A round camera watches astern from a survey boat's electronics box, and this part carries it. Datum: on the box's stern wall at its middle, level with the two threads there; x points aft, z up.

- Box: two M3 threads at y ±21 mm, z 0.
- A cable gland stands between them at z 7 mm, 17 mm across and 22 mm long. Its lead runs straight aft into the camera's side.
- Camera: 56 mm across, 70 g, upright, its axis at x 89 mm and its base at z −11 mm. It has M3 threads underneath at y ±18 mm.
- The camera's upper part must stay clear above z 21 mm.
- Anyone may knock it with 20 N.
- Rain and spray must run out.

Ten a year are needed.

The bracket has to reach round a gland and hold a camera in the wet. ASA stands the sun, and a filament print gives the cup, arm and foot in one piece. It is printed with the cup open upward, so the layers run along the arm.

The cup is 62 mm outside with a 56.3 mm bore. Its 4 mm floor takes the two camera screws and a drain hole in the middle. A 10 mm slot in its near side lets the lead pass straight in. On a plain floor the camera's flat base covers the hole, and water round the camera can stand 13 mm deep, up to the slot. So a groove 3 mm wide and 1.5 mm deep crosses the floor through the drain hole, in line with the arm. The gap round the camera is only 0.15 mm, too tight to feed it, so the groove runs on up the wall at both ends, where it leaves 1.35 mm of wall.

The foot is split into two 5 mm cheeks, which leave 20 mm free for the gland. Gussets run from them to 40 mm out along an arm of 28 × 10 mm. Where they end, a 20 N knock on the cup's far edge gives 20 × 80 / 467 mm³ = 3.4 MPa. The screws sit 15 mm above the foot's lower edge, so each sees about 80 N.

The model, in CadQuery:

```python
"""Camera bracket. From the box's wall at x = 0 to the cup of the stern camera.

The two threads in the wall, at z 0 in the brief, lie at z = 107 here.
"""

import cadquery as cq

PLAY = 0.3  # the cup's printed bore over the camera
LEAD_IN = 0.6
BOX_Z = 80
CUP_OUT, CUP_R, CUP_Z, CUP_H, CUP_FOOT_H = 89, 31, 92, 36, 30
GROOVE_W, GROOVE_DEPTH = 3, 1.5  # leads water past the camera and under it to the drain hole
STERN_GLAND_Z = 34
CLEAR = {3: 3.4, 4: 4.5, 5: 5.5}
SIDES = (-1, 1)

CUP_INSERTS = [(s * 21, CUP_Z + CUP_FOOT_H / 2) for s in SIDES]  # y, z on the box's wall
CUP_SCREWS = [(CUP_OUT, s * 18) for s in SIDES]


def block(xs, ys, zs):
    return cq.Workplane("XY").box(
        xs[1] - xs[0], ys[1] - ys[0], zs[1] - zs[0], centered=False
    ).translate((xs[0], ys[0], zs[0]))


# arm and cup
part = (
    block((0, CUP_OUT), (-14, 14), (CUP_Z, CUP_Z + 10))
    .union(cq.Workplane("XY", origin=(CUP_OUT, 0, CUP_Z)).circle(CUP_R).extrude(CUP_H))
    .faces(">Z")
    .workplane(origin=(CUP_OUT, 0, 0))
    .hole(2 * CUP_R - 6 + PLAY, CUP_H - 4)
    .faces(">Z")
    .edges(cq.selectors.RadiusNthSelector(0))
    .chamfer(LEAD_IN)
)

for s in SIDES:  # cheeks and gussets on both sides of the gland
    cheek = (
        cq.Workplane("YZ")
        .center(s * 18.5, CUP_Z + CUP_FOOT_H / 2)
        .rect(17, CUP_FOOT_H)
        .extrude(5)
    )
    gusset = (
        cq.Workplane("XZ", origin=(0, s * 13, 0))
        .polyline([
            (0, CUP_Z),
            (40, CUP_Z),
            (40, CUP_Z + 10),
            (5, CUP_Z + CUP_FOOT_H),
            (0, CUP_Z + CUP_FOOT_H),
        ])
        .close()
        .extrude(3, both=True)
    )
    part = part.union(cheek).union(gusset)

part = part.cut(block((0, CUP_OUT), (-5, 5), (BOX_Z + STERN_GLAND_Z - 5, CUP_Z + CUP_H)))

reach = CUP_R - 3 + PLAY / 2 + GROOVE_DEPTH  # the groove crosses the floor and runs up the wall at both ends
part = part.cut(
    block(
        (CUP_OUT - reach, CUP_OUT + reach),
        (-GROOVE_W / 2, GROOVE_W / 2),
        (CUP_Z + 4 - GROOVE_DEPTH, CUP_Z + CUP_H),
    )
)

part = part.cut(
    cq.Workplane("XY", origin=(0, 0, CUP_Z))
    .pushPoints(CUP_SCREWS + [(CUP_OUT, 0)])  # the middle one drains the groove
    .circle(CLEAR[3] / 2)
    .extrude(4)
)
part = part.cut(
    cq.Workplane("YZ")
    .pushPoints(CUP_INSERTS)  # a ball-end key reaches these past the cup
    .circle(CLEAR[3] / 2)
    .extrude(5)
)

result = part
```
